Datum: the pivot axis, with 0° pointing along the link.
- The lug is the lower bearing plate of a hand-swung arm's pivot, and also limits the swing to 180°.
- It holds a flanged bush, 23 mm outside, and turns on a thrust washer 36 mm across.
- Its tail lies in a 60 mm wide link tube, from 25 to 50 mm from the axis.
- A fixed screw head, 13 mm across and 10 mm high, stands at 25 mm radius, and its foot is 1.5 to 2 mm below the lug. It moves through the side away from the link, from 90° to 270°.
- At each end it meets a rubber buffer. The buffer's body is 7.5 mm wide on the same radius and needs freedom to slide. Its 10.6 mm round tail, at 40° either side of the link, must hold it in place.
- The buffers may give 12° at most. After that the head presses with 4.9 kN, of which the buffer bears 1.1 kN.
- 80 a year.

Everything happens inside one flat plate, so the laser cuts it all at once from 8 mm S355. Only the bush's 23 mm seat waits: it is reamed after welding, in line with the lug above.

The disc is 72 mm across. The slot is 14 mm wide, so the 13 mm head runs free, and a 4 mm rim closes it outside. Each end of the slot is let in to a seat of the head's own 6.5 mm radius, placed 12° past the buffer's contact. An 8 mm pocket opens through the middle of that seat and ends in a 10 mm hole, which grips the buffer's tail by 0.6 mm.

On both sides of the pocket, steel meets the head on about 19 mm². The buffer keeps 1.1 kN of the 4.9, so the seat sees 3,800 / 19 = 200 MPa, against a yield of 355.

Fillets of 15 mm lead the disc into its 60 mm tail.

CAD program (FreeCAD, mm):

```python
"""Stop lug."""

import math
import FreeCAD as App
import Part
from FreeCAD import Vector

PLATE_T = 8  # the lug's thickness
BUSH_D = 23
STOP_R = 25
STOP_SLOT = 14
STOP_HEAD = 13
SWING = 180
STOP_SEAT = 0.8
STOP_GIVE, PAD_REACH = 12, 50  # degrees from where the stop screw meets a buffer: to its steel seat, and to the middle of the buffer's tail
PAD_POCKET = 8
PAD_TAIL = 10
LINK = 60
LUG_END = 50  # from the pivot
STOP_LUG_R = 36
STOP_LUG_BLEND = 15  # where the disc meets its tail, beside the stop's seats
Z = Vector(0, 0, 1)


def polar(r, degrees):
    return Vector(r * math.cos(math.radians(degrees)), r * math.sin(math.radians(degrees)), 0)


def arc(start, middle, end):
    return Part.Arc(start, middle, end).toShape()


def plate(edges):
    return Part.Face(Part.Wire(edges)).extrude(Z * PLATE_T)


def pad_outline(width, tail):
    """Edges that follow the stop screw's circle, from a flat nose against its head, at the end of the swing, to a round tail."""
    screw = 180 - SWING / 2
    nose, end = screw - math.degrees(math.asin(STOP_HEAD / 2 / STOP_R)), screw - PAD_REACH
    inner, outer = STOP_R - width / 2, STOP_R + width / 2

    # where the round tail meets the pocket's sides
    def meet(r):
        return end + math.degrees(math.acos((r**2 + STOP_R**2 - (tail / 2)**2) / (2 * r * STOP_R)))

    a, b = polar(inner, meet(inner)), polar(inner, nose)
    c, d = polar(outer, nose), polar(outer, meet(outer))
    return [
        arc(a, polar(inner, (meet(inner) + nose) / 2), b),
        Part.makeLine(b, c),
        arc(c, polar(outer, (meet(outer) + nose) / 2), d),
        arc(d, polar(STOP_R, end) + polar(tail / 2, end - 90), a),
    ]


def lug_outline():
    """The disc and its tail, with a blend on both sides."""
    y = LINK / 2
    blend_y = y + STOP_LUG_BLEND
    reach = STOP_LUG_R + STOP_LUG_BLEND
    blend_x = math.sqrt(reach**2 - blend_y**2)
    centre = Vector(blend_x, blend_y, 0)
    on_disc = centre * (STOP_LUG_R / reach)
    on_tail = Vector(blend_x, y, 0)
    # halfway round the blend, between its two tangent points
    towards = (on_disc + on_tail) * 0.5 - centre
    middle = centre + towards * (STOP_LUG_BLEND / towards.Length)

    def low(p):
        return Vector(p.x, -p.y, 0)

    corner = Vector(LUG_END, y, 0)
    return [
        arc(on_disc, Vector(-STOP_LUG_R, 0, 0), low(on_disc)),
        arc(low(on_disc), low(middle), low(on_tail)),
        Part.makeLine(low(on_tail), low(corner)),
        Part.makeLine(low(corner), corner),
        Part.makeLine(corner, on_tail),
        arc(on_tail, middle, on_disc),
    ]


def slot_outline(start):
    """A round-ended slot on the stop screw's circle, from start degrees through 180 to -start."""
    inner, outer = STOP_R - STOP_SLOT / 2, STOP_R + STOP_SLOT / 2
    return [
        arc(polar(outer, start), polar(outer, 180), polar(outer, -start)),
        arc(polar(outer, -start), polar(STOP_R, -start) + polar(STOP_SLOT / 2, 90 - start), polar(inner, -start)),
        arc(polar(inner, -start), polar(inner, 180), polar(inner, start)),
        arc(polar(inner, start), polar(STOP_R, start) + polar(STOP_SLOT / 2, start - 90), polar(outer, start)),
    ]


seat, spare = 180 - SWING / 2 - STOP_GIVE, math.degrees(STOP_SEAT / STOP_R)
pocket = plate(pad_outline(PAD_POCKET, PAD_TAIL))

lug = plate(lug_outline())
lug = lug.cut(plate(slot_outline(seat + spare)))
for angle in (seat, -seat):
    # the steel on both sides of a pocket takes over before its buffer is crushed
    lug = lug.cut(Part.makeCylinder(STOP_HEAD / 2, PLATE_T, polar(STOP_R, angle)))
lug = lug.cut(pocket)
lug = lug.cut(pocket.mirror(Vector(0, 0, 0), Vector(0, 1, 0)))

# the bush's reamed seat, countersunk at its mouth
countersink = BUSH_D + 0.8
sink = (countersink - BUSH_D) / 2
lug = lug.cut(Part.makeCylinder(BUSH_D / 2, PLATE_T))
lug = lug.cut(Part.makeCone(BUSH_D / 2, countersink / 2, sink, Vector(0, 0, PLATE_T - sink)))

result = lug.removeSplitter()
Part.show(result)
```
